Glued under a drone's foam hatch, this piece centres the hatch in its frame and gives a telemetry radio and a safety button something firm to sit on. The frame is 3 mm thick, level with the hatch's underside, and its opening runs from x -66 to 10 along the aircraft, 40 mm wide with 5 mm corners; on the centre line, the radio's 6.35 mm threaded jack comes up at x -24 and is clamped by a nut 8 mm across flats, and the 6.8 mm button stands at x -59 with a thin lead going down. Radio and antenna weigh 16 g and see 4 g in flight. Yearly need: 3,000.

Foam would creep under the jack's nut, so the radio needs a hard sheet to clamp on. The force itself is slight: 0.016 × 39 = 0.6 N. Plywood of 2 mm does it, glues well to foam and is laser-cut with all its features in one pass.

The outline is the frame's opening less 0.3 mm all round, 75.4 × 39.4 mm with 5 mm corners. That centres the hatch and still lets it drop in by hand. At 2 mm the plate stays within the frame's 3 mm.

The jack's hole is 6.6 mm, a free fit that leaves the nut a ring of wood to bear on. The button's hole is only 4 mm: the lead passes, while the 6.8 mm body rests on the wood and a finger's push goes into the plate.

The part in build123d (millimetres):

```python
"""Hatch plate. Locates the top hatch in its frame, and carries the radio and the safety button."""

from build123d import *

CUT = Mode.SUBTRACT
SEAM = 0.3  # gap round a hatch
PLY = 2
LID_OPENING = (-66, 10, 20)  # rear, front and half width
ANTENNA_X = -24
BUTTON_X = -59

rear, front, half = LID_OPENING
with BuildPart() as plate:
    with BuildSketch():
        with Locations(((rear + front) / 2, 0)):
            RectangleRounded(front - rear - 2 * SEAM, 2 * (half - SEAM), 5)
        with Locations((ANTENNA_X, 0)):
            Circle(3.3, mode=CUT)
        with Locations((BUTTON_X, 0)):
            Circle(2, mode=CUT)
    extrude(amount=PLY)

result = plate.part
```
